Inside a sealed pod, under water, a 36 mm pump motor has to hang from the roof and get rid of about 6.5 W. We want the piece between motor and roof, 120,000 a year. Datum is the pod's axis. The roof is flat, 3 mm of plastic at roughly 0.2 W/m K, wet on top, and bounded by a wall at radius 61.5 mm with a 1.5 mm fillet. A battery takes up everything to x 18.6. The motor's axis is at (40, 9), with a 13 mm pilot that must pass through into the roof. On a line at 110° to x lie the motor's two M3 holes, 12.5 mm either side of its axis, and two roof bosses for 2.9 mm screws, 25 mm either side. The roof has pockets over the motor's screw heads. The motor weighs 160 g and turns with up to 0.06 N m.

The roof's plastic is what holds the heat back, so I spread it over all the roof there is. The outline is a disc of 59.5 mm radius, cut straight at x 20: clear of the wall's fillet and 1.4 mm from the battery. Less the roof's pockets, that leaves about 3,000 mm² of contact. Through 3 mm of plastic it would pass 0.2 × 3.0 / 3 = 0.20 W/K if the whole plate were as warm as it is at the motor. But its far ends are cooler, the bosses on top thicken the roof in places, and the heat paste and the water add their share. I reckon with 0.16 W/K, so 6.5 W costs 6.5 / 0.16, or some 41 K.

Aluminium 5052 carries the heat out to the edges, and 2 mm is ample for a 160 g motor. A flat blank with holes is stamping work: one compound die pierces and blanks it, and tumbling takes off the burr, which would otherwise hold it off the roof.

The pilot hole is 13.2 mm, so the roof and not the plate centres the motor. The four screw holes are 3.4 mm for the same reason. The two corners are rounded to 3 mm.

CAD program (CadQuery, mm):

```python
"""Motor plate."""

import math

import cadquery as cq

MOTOR_AT = (40, 9)
MOTOR_PILOT = 13
MOTOR_HOLES = 12.5
PLATE_X, PLATE_R, PLATE_CORNER, PLATE_T, PLATE_HOLES, PLATE_TURN = 20, 59.5, 3, 2, 25, 110  # a motor's plate lies flat under the pod's wet roof, and cools it
CLEAR_S = 3.2

half_chord = math.sqrt(PLATE_R**2 - PLATE_X**2)

plate = (
    cq.Workplane("XY")
    .moveTo(PLATE_X, -half_chord)
    .threePointArc((PLATE_R, 0), (PLATE_X, half_chord))
    .close()
    .extrude(PLATE_T)
    .faces("<X")
    .edges("|Z")
    .fillet(PLATE_CORNER)
)

holes = (
    cq.Workplane("XY")
    .transformed(offset=(*MOTOR_AT, 0), rotate=(0, 0, PLATE_TURN))
    .circle(MOTOR_PILOT / 2 + 0.1)
    .pushPoints([(j * x, 0) for x in (MOTOR_HOLES, PLATE_HOLES) for j in (-1, 1)])
    .circle(CLEAR_S / 2 + 0.1)
    .extrude(PLATE_T)
)

result = plate.cut(holes)
```
